- Top of a wheeled stand under a pulsed magnet coil; 40 a year. Water may drip on it.
- Datum: coil axis; x right, y rearward, mm.
- Frame below: steel ledge, 304 x 404 inside its upright flanges, centred at y -110, root radius 3.5. Its rear rail is parted by 10 at x 0.
- Coil: winding 112 across, on a 180 x 160 insulating base. Four M8 bolts at (±75, ±60), 3 kN each, 16 washers. No closed metal turn may surround the axis.
- M5 screws: water blocks (±97, -143/-127), terminal block (±49, -260/-214).
- M4 x 6 screws: 2 thick guard (±82, -284.5/-228.5); 2.5 thick cable mounts (0/55, -237/-197), (112, -42/-7).
- Water joints above (±97, -165) and (50, -78).
- Earth wire at (-65.5, -217): 11 lug, grommet for a 12 hole.
- Box posts: outer corners (±144, 81/-195).
- Carries up to 30 kg. Open gaps must stop a 12 test finger.

A plain plate would be a shorted turn under the coil. This one has a 140 mm hole, 14 mm clear of the winding all round, and a 10 mm slit from there to the rear edge, in line with the parted rail. The slit is too narrow for the 12 mm finger. The coil's base still overlaps the hole by 10 mm front and rear and 20 mm at the sides, and ties the plate together across the slit.

It is 4 mm S235 sheet, laser-cut, drilled and tapped, then welded to the ledge and painted. At 296 x 396 mm it stays 4 mm from the upright flanges, which clears their 3.5 mm root radius.

The M4 holes are tapped in the plate, so guard and mounts need no nuts. The screws engage at least 3.5 mm, five turns.

Three 8 mm drains lie under or just in front of the water joints, so a leak runs off below. The 12 mm hole lets the earth wire through with its lug already crimped.

CAD program (FreeCAD, mm):

```python
"""Deck. The origin is 57 in front of the coil axis, which stands at y = BORE_Y; z = 0 is the underside."""

import math

import FreeCAD as App
import Part
from FreeCAD import Vector

CLEAR = {4: 4.5, 5: 5.5, 6: 7.5, 8: 9, 10: 11}  # M6 wide, for a welded frame
ANGLE_T = 3
STAND_W = 310
STAND_D = 410
STAND_Y = -53
DECK_T, DECK_GAP, DECK_R = 4, 4, 3  # the gap clears the angle's 3.5 root radius
DRAIN_D, DRAIN_Y, UNION_DRAIN_Y = 8, -108, -32  # under the water joints
DECK_HOLE, DECK_SLIT = 140, 10
PANEL_T = 6
PANEL_GAP = 0.5
FRAME_D = 276
BORE_Y = 57
HOSE_X = 97
GUARD_L = 109
GUARD_SCREW_X, GUARD_SCREW_PITCH = 82, 56
FRONT_Y = -FRAME_D / 2 - PANEL_T
GUARD_Y = FRONT_Y - 2 * PANEL_GAP - GUARD_L / 2
TIE_X = 75
TIE_Y = 60
LOOP_R = 50
PORT_SCREW_PITCH = 16
PORT_Y = -78  # middle of the water blocks
TERMINAL_Y = -180
BLOCK_SCREW_X, BLOCK_SCREW_PITCH = 49, 46
GROMMET_X = -65.5
GROMMET_Y = -160
GROMMET_HOLE = 12
BOND_X = 0
BOND_Y = -180
BOND_PITCH = 55
BOND_W = 40
LEAD_X = 112
LEAD_Y = 15
LEAD_PITCH = 35
SIDES = (-1, 1)


def corners(x, y, middle=0):
    return [(i * x, middle + j * y) for j in SIDES for i in SIDES]


TIE_HOLES = corners(TIE_X, TIE_Y, BORE_Y)
PORT_HOLES = corners(HOSE_X, PORT_SCREW_PITCH / 2, PORT_Y)
DRAINS = [*[(i * HOSE_X, DRAIN_Y) for i in SIDES], (LOOP_R, UNION_DRAIN_Y)]
GUARD_HOLES = corners(GUARD_SCREW_X, GUARD_SCREW_PITCH / 2, GUARD_Y)
BLOCK_HOLES = corners(BLOCK_SCREW_X, BLOCK_SCREW_PITCH / 2, TERMINAL_Y)
BOND_MOUNTS = [(BOND_X + i * BOND_PITCH, BOND_Y + j * BOND_W) for i, j in ((0, 0), (1, 0), (1, 1), (0, 1))]
LEAD_MOUNTS = [(LEAD_X, LEAD_Y + j * LEAD_PITCH) for j in (0, 1)]
M4_HOLES = GUARD_HOLES + BOND_MOUNTS + LEAD_MOUNTS


def holes(d, points):
    return [Part.makeCylinder(d / 2, DECK_T + 2, Vector(x, y, -1)) for x, y in points]


tapped = True

inset = 2 * (ANGLE_T + DECK_GAP)
width, depth = STAND_W - inset, STAND_D - inset
deck = Part.makeBox(width, depth, DECK_T, Vector(-width / 2, STAND_Y - depth / 2, 0))
deck = deck.makeFillet(DECK_R, [e for e in deck.Edges if e.BoundBox.ZLength > DECK_T / 2])

# the bore and its slit, open at the back edge
bore_r, slit_x = DECK_HOLE / 2, DECK_SLIT / 2
mouth_y = BORE_Y + math.sqrt(bore_r**2 - slit_x**2)
end_y = BORE_Y + STAND_D
bore = Part.Arc(
    Vector(slit_x, mouth_y, -1),
    Vector(0, BORE_Y - bore_r, -1),
    Vector(-slit_x, mouth_y, -1),
).toShape()
slit = Part.makePolygon([
    Vector(-slit_x, mouth_y, -1),
    Vector(-slit_x, end_y, -1),
    Vector(slit_x, end_y, -1),
    Vector(slit_x, mouth_y, -1),
])
keyhole = Part.Face(Part.Wire([bore] + slit.Edges)).extrude(Vector(0, 0, DECK_T + 2))

cutters = [keyhole]
cutters += holes(CLEAR[8], TIE_HOLES)
cutters += holes(CLEAR[5], PORT_HOLES + BLOCK_HOLES)
cutters += holes(DRAIN_D, DRAINS)
cutters += holes(GROMMET_HOLE, [(GROMMET_X, GROMMET_Y)])
if tapped:
    cutters += holes(4, M4_HOLES)

result = deck.cut(cutters)
Part.show(result)
```
